- Right half of a robot finger's first bone; rods and links run inside it. 40 a year, 150,000 grasps.
- Datum: knuckle axis x, z along the finger, palm toward −y. The left half meets it at x = 0 and is screwed on from its own side.
- Yoke cheek: inner face at x = 8.1, 7.5 mm radius. A screw with a 3 mm journal comes through it, seats at x = 5.7 and ends in M2. A heel on the cheek stops this half's shoulder at 6° of backward bend.
- Cross pin, 2 mm, at y = −4.8, z = 3.6: carries a rod's ball, 2.5 mm wide, at x = 4, with 178 N. The left half has the same, and between the balls the pin carries a rocker, 5.2 mm wide, with up to 254 N at full bend.
- Second phalanx: joint at z = 43 on a 2 mm pin in a bush 5 mm outside, 1.5 wide; its tongue reaches x = 6.1.
- A link's 2 mm anchor pin at y = 2.45, z = 46.8.
- Two clips hold the sensors' ribbon. Their 1.85 mm pegs are glued into the side at y = −2, z = 5.9 and at y = 0.8, z = 37.3.
- At 90° of bend the yoke and housing lie at y = −5.2 and beyond, from z = 7.5 to 15.5.
- Fingers stand 23 mm apart.

The links can only be laid in if the bone opens, so this half is a shell, milled from 7075. It is 9 mm thick and 15 mm deep. The room inside reaches x = 6.3, which clears the second phalanx's tongue by 0.2 mm.

Below z = 7.8 the side thins to a tongue that enters the yoke and stops at x = 7.9. This is the weak place, because the cross pin pulls on it beside its edge. The pin's boss therefore grows inward to x = 5.3, next to the ball, and gives the pin 2.4 mm of seat behind the hole's edge break. With half the rocker's pull it bears at most 178 + 254 / 2 = 305 N: 305 / (2 × 2.4) = 64 MPa, far under the 500 MPa at which 7075 yields. A rib 1.7 mm wide and 1 mm high ties that boss to the palm wall. Its front is at y = −4.7, so it passes the yoke by 0.5 mm at full bend. The palm wall is bevelled for the same reason.

Pins are pressed into 1.98 mm holes here, so that the left half can slide over them. Two posts take M1.6 screws.

The part in CadQuery (millimetres):

```python
"""First phalanx right."""

import math
import cadquery as cq


def polar(radius, angle):
    return radius * math.cos(math.radians(angle)), radius * math.sin(math.radians(angle))


PIN_TIGHT = 1.98
PIN_FREE = 2.03
AXLE = 3
PITCH = {1.6: 0.35}
EDGE_BREAK = 0.2
BUSHES = {"Middle bush": (PIN_FREE, 5, 1.5)}
BOND = 0.02  # play for the retaining compound round a bush
JOINT_SEAT = BUSHES["Middle bush"][1] + BOND
SIDE_GAP, END_PLAY = 0.2, 0.05  # on each side of a tongue in its fork, and of the bosses or bushes that locate it
KNUCKLE_BOSS = 4.6
FORK_GAP = 2.6
CHEEK_IN = 8.1
AXLE_SHOULDER, AXLE_THREAD = 5.7, 2  # where a knuckle pin seats in its phalanx
FIRST = 43
FINGER_HALF = 9
FIRST_HALF = 7.5
EDGE_RADIUS = 3
WALL, ROOM_HALF, SHOULDER, INNER_RADIUS = 1.4, 6.3, 7.8, 1.6
PALM_GAP, PALM_LIP, HOOD = 7.3, 1.2, 2  # the palm wall ends before the next joint, in a bevel that turns up along the fork; the back wall ends past it
HOOD_FROM = 11.5  # the back wall begins above the rocker's swing
WAIST, WAIST_FROM, WAIST_BEFORE = 0.5, 8.5, 4.5  # one shallow arc in each side, between the joints
BEVEL, BEVEL_BLEND = ((-3, 10), (-FIRST_HALF, 22)), 10
POST_RADIUS, RING_ROOM = 2, 3.6
FIRST_POSTS = ((-3.9, 18.2), (4.2, FIRST - 13))
ROD_RELIEF = (4.6, -125)  # a flat on the tongue clears the knuckle rod at full spread
AXLE_BOSS, AXLE_BOSS_IN, PIN_BOSS = 2.3, 2.8, 1.8
RIB_FRONT, RIB_CORNER = -4.7, 1  # the rib on each tongue of a finger passes behind the yoke's bridge at full bend
CROSS_PIN, BALL_X = polar(6, 143), 4  # carries the rocker between the two knuckle rods
BESIDE_BALL = BALL_X + FORK_GAP / 2
ANCHOR = polar(4.5, 57)  # of the crossed link, from the middle joint
LANE = 1.3
KNUCKLE_LANES, MIDDLE_LANES = ((x + LANE / 2, x - LANE / 2) for x in (4.1, 2.65))  # x at which the sensors' ribbon enters and leaves its turn round each joint
CLIP_SEAT = 1.9
CLIP_FOOT = 4
FIRST_CLIPS = ((KNUCKLE_LANES[1], -2, 5.9), (MIDDLE_LANES[0], 0.8, FIRST - 5.7))


def side(x=0):
    return cq.Workplane("YZ", origin=(x, 0, 0))


def slab(x0, x1, y0, y1, z0, z1):
    return cq.Workplane("XY").box(x1 - x0, y1 - y0, z1 - z0, centered=False).translate((x0, y0, z0))


def hole(at, d, deep, lead=0, way=1):
    """A round hole from at, with a 45 degree lead-in or countersink."""
    tool = cq.Workplane("YZ", origin=at).circle(d / 2).extrude(way * deep)
    if lead:
        cone = cq.Solid.makeCone(d / 2 + lead, d / 2, lead, cq.Vector(*at), cq.Vector(way, 0, 0))
        tool = tool.union(cq.Workplane(obj=cone))
    return tool


def tapped(at, d, deep):
    """A blind thread; its core hole goes two pitches further."""
    return hole(at, d, deep).union(hole(at, d - PITCH[d], deep + 2 * PITCH[d]))


def corners(body, *points):
    """The edges along X at points (y, z) of the side view."""
    return body.edges("|X").filter(
        lambda e: min(math.dist((e.Center().y, e.Center().z), p) for p in points) < 0.01
    )


def bevel_y(z):
    (y0, z0), (y1, z1) = BEVEL
    return y0 + (y1 - y0) * (z - z0) / (z1 - z0)


def bevel_z(y):
    (y0, z0), (y1, z1) = BEVEL
    return z0 + (z1 - z0) * (y - y0) / (y1 - y0)


def finger_room():
    """The hollow of a phalanx: all but its palm wall, back wall and screw posts."""
    inner = FIRST_HALF - WALL
    outer = FIRST_HALF + 1
    (y0, z0), (y1, z1) = BEVEL

    # the bevel's wall runs straight up to the first post
    py, pz = FIRST_POSTS[0]
    front, top = py + POST_RADIUS, pz + POST_RADIUS
    dy, dz = polar(POST_RADIUS, 45)
    foot = (bevel_y(top) + WALL, top)
    palm = (
        side()
        .moveTo(-outer, z0)
        .lineTo(y0 + WALL, z0)
        .lineTo(front, bevel_z(front - WALL))
        .lineTo(front, pz)
        .threePointArc((py + dy, pz + dz), (py, top))
        .lineTo(*foot)
        .lineTo(y1 + WALL, z1)
        .lineTo(-inner, FIRST - PALM_GAP)
        .lineTo(-outer, FIRST - PALM_GAP)
        .close()
        .extrude(ROOM_HALF)
    )
    palm = corners(palm, foot).fillet(INNER_RADIUS)

    py, pz = FIRST_POSTS[1]
    low, high = (inner, pz - POST_RADIUS), (inner, pz + POST_RADIUS)
    back = (
        side()
        .moveTo(outer, HOOD_FROM)
        .lineTo(inner, HOOD_FROM)
        .lineTo(*low)
        .lineTo(py, pz - POST_RADIUS)
        .threePointArc((py - POST_RADIUS, pz), (py, pz + POST_RADIUS))
        .lineTo(*high)
        .lineTo(inner, FIRST + HOOD)
        .lineTo(outer, FIRST + HOOD)
        .close()
        .extrude(ROOM_HALF)
    )
    back = corners(back, low, high).fillet(INNER_RADIUS)

    room = slab(0, ROOM_HALF, -FIRST_HALF - 0.5, FIRST_HALF + 0.5, -2 * SHOULDER, FIRST + 2 * SHOULDER)
    return room.cut(palm).cut(back)


def tongue_rib(x0, x1):
    """Ties the cross pin's boss to the bevel's wall."""
    (y0, z0), (y1, z1) = BEVEL
    py, pz = CROSS_PIN
    middle = ((y0 + y1) / 2, (z0 + z1) / 2)
    back = py + PIN_BOSS
    behind = (back, bevel_z(back - WALL))
    before = (RIB_FRONT, bevel_z(RIB_FRONT))
    at_boss = (RIB_FRONT, pz + math.sqrt(PIN_BOSS**2 - (RIB_FRONT - py) ** 2))
    dy, dz = polar(PIN_BOSS, 225)
    rib = (
        side(x0)
        .moveTo(back, pz)
        .lineTo(back, z0)
        .lineTo(y0 + WALL, z0)
        .lineTo(*behind)
        .lineTo(back, middle[1])
        .lineTo(*middle)
        .lineTo(*before)
        .lineTo(*at_boss)
        .threePointArc((py + dy, pz + dz), (back, pz))
        .close()
        .extrude(x1 - x0)
    )
    rib = corners(rib, (back, z0)).fillet(RIB_CORNER)
    return corners(rib, behind, before, at_boss).fillet(INNER_RADIUS)


tongue = CHEEK_IN - SIDE_GAP

# side view, with the bevel and the flat for the knuckle rod
notch = math.degrees(math.atan2(BEVEL[0][1], BEVEL[0][0]))
turn = math.degrees(math.acos(ROD_RELIEF[0] / FIRST_HALF))
flat_from, flat_to = ROD_RELIEF[1] - turn + 360, ROD_RELIEF[1] + turn
half = (
    side()
    .moveTo(FIRST_HALF, 0)
    .lineTo(FIRST_HALF, FIRST)
    .threePointArc((0, FIRST + FIRST_HALF), (-FIRST_HALF, FIRST))
    .lineTo(*BEVEL[1])
    .lineTo(*BEVEL[0])
    .lineTo(*polar(FIRST_HALF, notch))
    .threePointArc(polar(FIRST_HALF, (notch + flat_from) / 2), polar(FIRST_HALF, flat_from))
    .lineTo(*polar(FIRST_HALF, flat_to))
    .threePointArc(polar(FIRST_HALF, flat_to / 2), (FIRST_HALF, 0))
    .close()
    .extrude(FINGER_HALF)
)
half = corners(half, polar(FIRST_HALF, notch)).fillet(INNER_RADIUS)
half = corners(half, BEVEL[1]).fillet(BEVEL_BLEND)
half = half.union(side().center(*CROSS_PIN).circle(PIN_BOSS).extrude(FINGER_HALF))

# rounded long edges
section = (
    cq.Workplane("XY")
    .box(2 * FINGER_HALF, 2 * FIRST_HALF, 2 * (FIRST + FINGER_HALF))
    .edges("|Z")
    .fillet(EDGE_RADIUS)
)
half = half.intersect(section)

# the root is thinned to the tongue that enters the fork below
half = half.cut(slab(tongue, FINGER_HALF, -FIRST_HALF, FIRST_HALF, -FINGER_HALF, SHOULDER))

# hollow in the side
reach = (FIRST - WAIST_BEFORE - WAIST_FROM) / 2
radius = (reach**2 + WAIST**2) / (2 * WAIST)
half = half.cut(
    cq.Workplane("XZ")
    .center(FINGER_HALF - WAIST + radius, WAIST_FROM + reach)
    .circle(radius)
    .extrude(FIRST_HALF, both=True)
)

# bevel of the palm wall
lip = (
    cq.Workplane("XZ", origin=(0, PALM_LIP - FIRST_HALF, FIRST + (FINGER_HALF - PALM_GAP) / 2))
    .sketch()
    .rect(2 * ROOM_HALF, FINGER_HALF + PALM_GAP)
    .vertices()
    .fillet(INNER_RADIUS)
    .finalize()
    .extrude(2 * PALM_LIP, taper=-45)
)
half = half.cut(lip).cut(finger_room())

# bosses and rib
half = (
    half.union(side(AXLE_BOSS_IN).circle(AXLE_BOSS).extrude(ROOM_HALF - AXLE_BOSS_IN))
    .union(side(tongue).circle(KNUCKLE_BOSS / 2).extrude(SIDE_GAP - END_PLAY))
    .union(tongue_rib(BESIDE_BALL, tongue))
    .union(slab(ROOM_HALF, tongue, RIB_FRONT, 0, CROSS_PIN[1], BEVEL[0][1]))  # the tongue is full behind its rib
)

# Cross pins are pressed into the right half while it lies on the anvil, which stops them
half = half.cut(hole((BESIDE_BALL, *CROSS_PIN), PIN_TIGHT, FINGER_HALF, EDGE_BREAK))
half = half.cut(hole((ROOM_HALF, ANCHOR[0], ANCHOR[1] + FIRST), PIN_TIGHT, FINGER_HALF, EDGE_BREAK))

# knuckle pin
half = half.cut(
    hole((CHEEK_IN - END_PLAY, 0, 0), AXLE, CHEEK_IN - END_PLAY - AXLE_SHOULDER, EDGE_BREAK, way=-1)
)
half = half.cut(hole((0, 0, 0), AXLE_THREAD, AXLE_SHOULDER))

# A blind seat for a bush in the fork, with room for the pin's end
joint, deep = (ROOM_HALF, 0, FIRST), BUSHES["Middle bush"][2]
half = half.cut(hole(joint, JOINT_SEAT, deep, EDGE_BREAK)).cut(hole(joint, RING_ROOM, deep + 0.4))

# The screws go in from the left
for post in FIRST_POSTS:
    half = half.cut(tapped((0, *post), 1.6, 3.8))
for clip in FIRST_CLIPS:
    half = half.cut(hole(clip, CLIP_SEAT, CLIP_FOOT))

result = half
```
